One rivet design is to serve all five through joints of a cabinet hinge, which makes 2.5 million a year.

Distances are from the hinge's middle plane.
- Four joints cross the arm: flanges 1 mm thick, outer faces at 7.0 mm, holes 2.5 mm.
- One crosses the door boss: zinc walls, outer faces at 7.0 mm, holes 2.5 mm, in recesses for a tool of 3.5 mm diameter.
- Links turn on three of them in 2.5 mm holes. On the arm, the nearest link flange runs from 4.35 to 5.85 mm. On the boss, the link's flange runs from 2.2 to 3.7 mm and the zinc wall from 5.45 to 7.0 mm.
- One also slides in slots 2.52 mm wide.
- Worst load: about 530 N across, shared by both ends, and 90 N along the axis.
- Over the fitted ends: 18 mm at most.
- Assembly is from one side, and the joint must never loosen.

Both kinds of joint are 14 mm over their outer faces, so a single length fits them all. The shank is 2.4 mm in diameter. That leaves 0.1 mm of play in the link holes and 0.12 mm in the slots.

Under 530 N each end carries 265 N. The link's flange pushes 1.4 mm inboard of the arm's, so the shank bends at 265 x 1.4 / 1.36 = 270 MPa. Shear is only 59 MPa.

The boss's joint is worse. There the link's flange pushes 3.3 mm inboard of the wall's middle, and the same load bends the shank at 265 x 3.3 / 1.36 = 640 MPa. Unhardened wire yields at about 500 MPa and would stay bent, so the rivet is hardened and tempered to 900 MPa tensile strength, which yields at about 720 MPa.

The set ends are 3.0 mm across and 0.6 mm high, or 15.2 mm overall. They overlap the holes by 0.25 mm all round, where 90 N along the axis presses with about 42 MPa.

The wire is drawn 23MnB4, headed at one end, hardened and tempered, then nickel plated. The tail is set by orbital riveting, which upsets the harder steel a little at a time. The riveting tool is 3.2 mm across, so that it stays within the boss's 3.5 mm recesses when it tilts by 5 degrees. The heads' edges are rounded by 0.25 mm, because they stand out from the hinge's sides.

The part in FreeCAD (millimetres):

```python
"""Rivet. As set, through the arm's flanges or the boss's walls."""

import FreeCAD as App
import Part
from FreeCAD import Vector


# 23MnB4, hardened and tempered to 900 MPa for the boss's joint; the tail is set by orbital riveting
RIVET_D, RIVET_HEAD_D, RIVET_HEAD_H = 2.4, 3, 0.6
HALF = 7

shank = Part.makeCylinder(RIVET_D / 2, 2 * HALF, Vector(0, 0, -HALF))
heads = [
    Part.makeCylinder(RIVET_HEAD_D / 2, RIVET_HEAD_H, Vector(0, 0, z))
    for z in (HALF, -HALF - RIVET_HEAD_H)
]
rivet = shank.multiFuse(heads).removeSplitter()

end_edges = [e for e in rivet.Edges if abs(abs(e.CenterOfMass.z) - HALF - RIVET_HEAD_H) < 1e-4]
rivet = rivet.makeFillet(0.25, end_edges)

result = rivet
Part.show(result)
```
